Hirers hang a teach pendant on the side of a robot's column, and drop it back carelessly. Design the holder that catches it; 200 are needed a year.

Datum: the column's outer face on its centreline, at bench level; x outward, z up.

- Column: M4 threads at y = ±6, z = 112.5.
- Pendant: 0.44 kg, from x = 7 to 42. It is 76 wide up to z = 122, then widens evenly to 94 at z = 148. 
- Its keypad, 56 wide, stands 2.4 proud of the front. A lead leaves the lower end.
- The pendant lifts out upward, with its lead.
- A filler plate goes between column and pendant. It will be relieved to clear this part, and its screws pass through both.
- Allow a 100 N downward shove.

The taper lets the pendant hang without a floor, so an open band is enough and the lead can pass straight through. It is 2 mm S355MC, cut by laser, bent four times, tumbled and powder-coated.

Inside, the band is 76.4 mm wide, 0.2 mm more than the grip on each side. The pendant reaches that width at about z = 122.6, so the upper edge is set there and the taper lands on it. The band is 19.6 mm high.

Two 10 mm lips close the front, 2 mm ahead of the pendant. The 60.4 mm gap between them lets the keypad and the lead through.

With 100 N shared by two arms, each bends under 50 N at 22.5 mm: 1,125 / (2 x 19.6² / 6) = 9 MPa. The strip stands on edge, so it is stiff in the direction of the shove. But the taper, 9 mm in 26 on each side, also wedges the arms apart: without friction, 50 N down becomes 50 x 26 / 9 = 144 N outward, across the thin section, and 144 x 22.5 / (19.6 x 2² / 6) = 248 MPa. DC01 may yield at 140 MPa, and a band of it could stay spread after a shove. Hence the S355MC, which yields at no less than 355 MPa and still takes the 2 mm inside radius of the bends. Two 4.5 mm holes in the back take the column's screws.

The part in build123d (millimetres):

```python
"""Pendant band, drawn in the robot's coordinates: the brief's datum is at x = 360, y = 30, z = 0."""

import functools
from collections import namedtuple
from build123d import *

X, Y, Z = Vector(1, 0, 0), Vector(0, 1, 0), Vector(0, 0, 1)
CUT = Mode.SUBTRACT
FLAT = "ISO10642"
CLEARANCE = {2: 2.4, 2.5: 2.9, 3: 3.4, 4: 4.5, 5: 5.5, 6: 6.6, 8: 9}
COUNTERBORE = {2.5: 5.2, 3: 6.1, 4: 7.6, 5: 9.5, 6: 11}
Screws = namedtuple("Screws", "kind d length way grip seats")
THICK = 2  # S355MC, as the pendant's taper wedges the arms apart


def about(middle, size):
    return (middle - size / 2, middle + size / 2)


def mid(span):
    return (span[0] + span[1]) / 2


def grid(xs, ys, zs):
    xs, ys, zs = (v if isinstance(v, (tuple, list)) else (v,) for v in (xs, ys, zs))
    return [Vector(x, y, z) for x in xs for y in ys for z in zs]


FRAME_W = 360
COLUMN_Y = (0, 60)
PENDANT_X = (367, 402)
PENDANT_W = (76, 94)
PENDANT_WAIST = (122, 148)
BAND_Z, BAND_END, BAND_PLAY = (103, PENDANT_WAIST[0] + 0.6), 406, 0.2
PENDANT_PLATE = ((FRAME_W, PENDANT_X[0] - 0.2), (-6, 60), (98, 217))
PENDANT_SCREWS = Screws(FLAT, 4, 12, -X, 6.8, grid(PENDANT_PLATE[0][1], about(mid(COLUMN_Y), 12), (112.5, 200)))


def across(axis, at):
    """The sketch plane across an axis. Its coordinates are y, z across X; x, z across Y; x, y across Z."""
    return Plane.YZ.offset(at) if axis == X else Plane.XZ.offset(-at) if axis == Y else Plane.XY.offset(at)


def outline(plane, points):
    """A closed sketch through the points; a third number rounds that corner."""
    with BuildSketch(plane) as sketch:
        Polygon(*[point[:2] for point in points], align=None)
        for point in points:
            if len(point) > 2 and point[2]:
                fillet(sketch.vertices().sort_by_distance((*point[:2], 0))[0], point[2])
    return sketch.sketch


def prism(axis, span, points, mode=Mode.ADD):
    extrude(outline(across(axis, span[0]), points), span[1] - span[0], dir=axis, mode=mode)


def rods(starts, way, d, length, mode=Mode.ADD):
    with Locations(*[Plane(origin=start, z_dir=way) for start in starts]):
        Cylinder(d / 2, length, align=(Align.CENTER, Align.CENTER, Align.MIN), mode=mode)


def holes(starts, way, d, depth):
    rods(starts, way, d, depth, CUT)


def folded(axis, span, line, t):
    """Sheet bent square along a line of outside corners, with an inside radius of one thickness."""
    points = [Vector(*point) for point in line]
    ways = [(b - a).normalized() for a, b in zip(points, points[1:])]
    inward = [ways[0].cross(ways[1]).cross(way) * t for way in ways]
    inner = [point + a + b for point, a, b in zip(points, [Vector(), *inward], [*inward, Vector()])]
    bent = [0, *[1] * (len(points) - 2), 0]
    prism(axis, span, [(p.X, p.Y, 2 * t * k) for p, k in zip(points, bent)] + [(p.X, p.Y, t * k) for p, k in zip(inner, bent)][::-1])


def clear(screws, sink=0):
    """Clearance holes, countersunk for flat screws, or counterbored by sink."""
    holes(screws.seats, screws.way, CLEARANCE[screws.d], screws.grip)
    if sink:
        holes(screws.seats, -screws.way, COUNTERBORE[screws.d], sink)
    if screws.kind == FLAT:
        rim = 1.12 * screws.d
        with Locations(*[Plane(origin=seat, z_dir=screws.way) for seat in screws.seats]):
            Cone(rim, screws.d / 2, rim - screws.d / 2, align=(Align.CENTER, Align.CENTER, Align.MIN), mode=CUT)


def origin(*datum):
    """Sets the piece's own origin at this datum, and leaves the piece where it is drawn."""
    def decorate(make):
        @functools.wraps(make)
        def piece():
            return Pos(*datum) * Part([make().solid().moved(Pos(*datum).inverse())])
        piece.datum = Vector(*datum)
        return piece
    return decorate


@origin(FRAME_W, mid(COLUMN_Y), BAND_Z[0])
def make_pendant_band():
    y, lip = about(mid(COLUMN_Y), PENDANT_W[0] + 2 * (BAND_PLAY + THICK)), 10
    with BuildPart() as band:
        folded(Z, BAND_Z, [(BAND_END, y[0] + lip), (BAND_END, y[0]), (FRAME_W, y[0]), (FRAME_W, y[1]), (BAND_END, y[1]), (BAND_END, y[1] - lip)], THICK)
        clear(PENDANT_SCREWS)
    return band.part


result = make_pendant_band()
```
